- Upright of a wheeled pedestal that carries a robot arm; 3,000 a year.
- Stands on a steel floor plate (height 0) and carries a flat steel seat plate whose underside is at 863 mm.
- Four upright ribs, 12 mm thick, meet it at the middle of each side from 90 to 383 mm. A shelf is lowered over it from above and rests on them.
- The arm's four M8 screws go into the seat plate at ±60 mm in both directions from the centre. Their holes must stay open from below.
- Load from the top: about 400 N downward and a moment of 250 N m in any direction, 400 N m in a hard stop.
- Under 250 N m, the part above the ribs may lower a tool 1.3 m out by 0.5 mm at most.
- Indoors, with spilled drinks.

Stiffness decides the section, since 400 N m gives only about 9 MPa in it. I take square tube, 100 × 100 × 4 mm, in S235. Its flat sides suit the ribs, and it welds without preparation. Above the ribs 480 mm stand free: 250,000 × 480 / (210,000 × 2.26 million) = 0.00025 rad, or 0.3 mm at 1.3 m.

The width also suits the arm's screws. An 8 mm hole at 60 mm begins 6 mm outside the tube's face, so it can be tapped right through beside the weld.

The section is the same all the way up, so the shelf slides down freely. The only work on the piece is two square saw cuts, 863 mm apart. It is powder coated after welding, with the rest of the pedestal.

The part in CadQuery (millimetres):

```python
"""Column."""

import cadquery as cq

MOUNT_Z = 975  # the arm's mounting face above the floor
CASTOR_H = 82
FLOOR_T = 15
FLOOR_TOP = CASTOR_H + FLOOR_T
COLUMN = 100
COLUMN_WALL = 4
COLUMN_CORNER = 8
SEAT_T = 15
COLUMN_LENGTH = MOUNT_Z - SEAT_T - FLOOR_TOP

bore = (
    cq.Workplane("XY")
    .rect(COLUMN - 2 * COLUMN_WALL, COLUMN - 2 * COLUMN_WALL)
    .extrude(COLUMN_LENGTH)
    .edges("|Z")
    .fillet(COLUMN_CORNER - COLUMN_WALL)
)

column = (
    cq.Workplane("XY")
    .rect(COLUMN, COLUMN)
    .extrude(COLUMN_LENGTH)
    .edges("|Z")
    .fillet(COLUMN_CORNER)
    .cut(bore)
)

result = column
```
